Fingers work this lever, and its lower end carries a sprung plunger that tips a live blade. Taking the pivot as datum, the lever turns on a 1.95 mm pin inside a neck of 7.0 mm bore, which widens from 1.8 mm above the pivot to a 9.2 mm mouth where the neck ends, 5.0 mm above. At 15° each way, the neck's wall stops it between 3.8 and 6.3 mm below the pivot, along a line 2.4 mm from the lever's axis. The spring is 3.0 mm across and 7.1 mm long at rest; the plunger, 3.1 mm across, reaches 9.6 mm from the spring to its nose, which rests 18.7 mm below the pivot. To keep 2 mm from live parts, any metal in it may reach no lower than 13.9 mm. The tip stands at least 15 mm above the neck when thrown and bears 113 N against the stop. The switch sells 500,000 a year, into salt air.

Everything here is round about one axis except the pin hole, so the lever is turned from free-cutting brass bar, bored, cross drilled and nickel plated.

The bat rises 23 mm above the pivot and ends in a 5.6 mm round tip; thrown, it stands 17.3 mm above the neck. A 6.8 mm ball fills the neck's bore with 0.1 mm to spare a side and gives metal round the pin hole. The stem below is 4.8 mm thick, to meet the stop at 15°.

The spring's bore is 3.2 mm, leaving a 0.8 mm wall. It ends 2.0 mm below the pivot, so about 1 mm of brass remains under the 2.05 mm pin hole to carry the spring's thrust.

The weakest section is the neck above the ball, 4.9 mm thick and 17.6 mm below the centre of the tip: 113 x 17.6 / 11.5 mm³ = 173 MPa, about half the yield of half-hard bar. A 0.6 mm fillet eases that corner.

CAD program (OpenSCAD, mm):

```openscad
// Lever. Origin at the pivot, the bat along +z.

$fn = 96;
eps = 0.01;

BAT_L = 23.0;
TIP_D = 5.6;
BALL_D = 6.8;
NECK_R = 0.6;
STEM_D = 4.8;
STEM_L = 13.9;
STEM_CHAMFER = 0.4;
SOCKET_D = 3.2;
SOCKET_TOP = 2.0;  // its floor leaves a web of about 1 under the pin's hole
SOCKET_LEAD = 0.15;
PIN_HOLE_D = 2.05;
PIN_LEAD_D = 2.8;

tip = BAT_L - TIP_D / 2;

// Centres of the neck fillets, below and above the ball
reach = BALL_D / 2 + NECK_R;
low_x = STEM_D / 2 + NECK_R;
low_z = -sqrt(pow(reach, 2) - pow(low_x, 2));

slope = atan2((TIP_D - STEM_D) / 2, tip);  // the bat widens towards its tip
across = STEM_D / 2 * cos(slope) + NECK_R;
along = sqrt(pow(reach, 2) - pow(across, 2));
high_x = across * cos(slope) + along * sin(slope);
high_z = along * cos(slope) - across * sin(slope);

// Points of an arc from angle a to angle b, without its end point
function arc(centre, r, a, b) =
    let (n = ceil(abs(b - a) / 360 * $fn))
    [for (i = [0 : n - 1])
        let (t = a + (b - a) * i / n)
        centre + r * [cos(t), sin(t)]];

module profile() {
    polygon(concat(
        [
            [0, -STEM_L],
            [STEM_D / 2 - STEM_CHAMFER, -STEM_L],
            [STEM_D / 2, -STEM_L + STEM_CHAMFER]
        ],
        arc([low_x, low_z], NECK_R, 180, atan2(-low_z, -low_x)),
        arc([0, 0], BALL_D / 2, atan2(low_z, low_x), atan2(high_z, high_x)),
        arc([high_x, high_z], NECK_R, atan2(-high_z, -high_x), -180 - slope),
        [[high_x - NECK_R * cos(slope), high_z + NECK_R * sin(slope)]],
        arc([0, tip], TIP_D / 2, 0, 90),
        [[0, BAT_L]]
    ));
}

// Hole with a 90 degree countersink, down from z = 0
module csk_hole(d, csk_d, depth) {
    rotate_extrude()
        polygon([
            [0, -depth],
            [d / 2, -depth],
            [d / 2, -(csk_d - d) / 2],
            [csk_d / 2 + eps, eps],
            [0, eps]
        ]);
}

module lever() {
    difference() {
        rotate_extrude() profile();

        // Socket, from the foot of the stem
        translate([0, 0, -STEM_L])
            mirror([0, 0, 1])
                csk_hole(SOCKET_D, SOCKET_D + 2 * SOCKET_LEAD, STEM_L - SOCKET_TOP);

        // Pin hole, across the ball
        translate([0, BALL_D / 2, 0])
            rotate([-90, 0, 0])
                csk_hole(PIN_HOLE_D, PIN_LEAD_D, BALL_D + eps);
    }
}

lever();
```
